A hook that pulls a performer's lip must break away from its piston rod before it hurts. You design the half that stays with the hook. Datum is the rim of the cup on the rod.

- Cup: rim 12 mm across, with a conical seat from 10.6 mm at the rim to 8.1 mm at 3 mm depth. A slot 3.2 mm wide and 2.1 mm deep crosses the rim.
- Magnet: 8 mm across, its face 3.4 mm below the rim. It pulls flat steel with about 20 N across 0.4 mm of air; 0.1 mm more or less changes that by about 2.6 N.
- Hook: 3 mm stainless wire. Its tail lies across the axis, its underside 2 mm below the rim, and enters the slot.

The lip pulls 2 mm off the axis. Hold 12.7 N, release well before 20 N. Sweat. Two a year.

The release force comes from geometry, so the keeper must always sit the same way. Its 12 mm flange rests on the cup's rim, and the cone below ends 2.95 mm down. That leaves 0.45 mm of air to the magnet, across which it pulls with about 18.7 N. The keeper then tips about the rim at 18.7 x 6/(6 + 2) = 14 N, between the two limits.

The cone is 0.05 mm smaller in radius than its seat, so the flange bears and not the cone. Its taper lets the keeper tip out in any direction without jamming.

I use 430 because it is magnetic and resists sweat; 304 would hardly be held. The part is turned from bar. A groove 3.1 mm wide crosses it down to 2 mm below the rim, for the hook's tail to be soldered in. A few hundredths lapped off the cone's end widen the air gap, which trims the force downward.

CAD program (CadQuery, mm):

```python
"""Coupling keeper."""

import cadquery as cq

CUP_D = 12
MAGNET_SEAT = 8.1
MAGNET_GAP = 0.05
SEAT_D, SEAT_DEPTH, SEAT_PLAY, KEEPER_T = 10.6, 3, 0.05, 1.5  # a shallow cone, off which the keeper tips in any direction
KEY_DEPTH = 2
KEY_GROOVE = 3.1


def turned(*outline):
    """A solid of revolution about z from (radius, z) corners."""
    return cq.Workplane("XZ").polyline(outline).close().revolve(360, (0, 0, 0), (0, 1, 0))


def keeper_cone():
    return [(SEAT_D / 2 - SEAT_PLAY, 0), (MAGNET_SEAT / 2 - SEAT_PLAY, MAGNET_GAP - SEAT_DEPTH)]


r = CUP_D / 2
groove = (
    cq.Workplane("XY", origin=(0, 0, -KEY_DEPTH))
    .box(CUP_D, KEY_GROOVE, KEY_DEPTH + KEEPER_T, centered=(True, True, False))
)

result = turned(
    (0, KEEPER_T), (r - 0.3, KEEPER_T), (r, KEEPER_T - 0.3), (r, 0), *keeper_cone(), (0, MAGNET_GAP - SEAT_DEPTH)
).cut(groove)
```
